- Carries the rating data of a 230 V fan unit: voltage, frequency, current, power and type.
- Sits on the fan's painted aluminium duct, a cylinder of 118 mm diameter.
- Free area there: 21 mm along the axis between the flared ends, and about 65 mm round the duct between a web and the terminal pedestal.
- Must stay on and stay legible for the life of the fan, in air up to 55 °C and with a warm frame beneath.
- Goes on by hand before the fan is built in.
- 40,000 a year.

A duct of 118 mm diameter bends the label gently, so a thin film will lie flat on it without lifting. Self-adhesive polyester film, 0.2 mm thick, takes print well and stands the frame's warmth; paper would not last as long.

The label is 34 mm long round the duct and 15 mm high. That holds a few lines of data and leaves 6 mm of the straight cylinder's height free, so the label need not climb onto the flared ends. It also leaves room on both sides for placing it by hand.

It is die-cut from the roll. Corners of 1.5 mm radius have no sharp tip for a finger or cloth to catch and peel.

The model, in build123d:

```python
"""Label."""

import math
from build123d import *

DUCT_D = 118
LABEL_L = 34
LABEL_W = 15
LABEL_T = 0.2
LABEL_R = 1.5

with BuildPart() as label:
    with BuildSketch(Plane.YZ):
        RectangleRounded(DUCT_D * math.sin(LABEL_L / DUCT_D), LABEL_W, LABEL_R)
    extrude(amount=DUCT_D)
    Cylinder(DUCT_D / 2 + LABEL_T, LABEL_W, mode=Mode.INTERSECT)
    Cylinder(DUCT_D / 2, LABEL_W, mode=Mode.SUBTRACT)

result = label.part
```
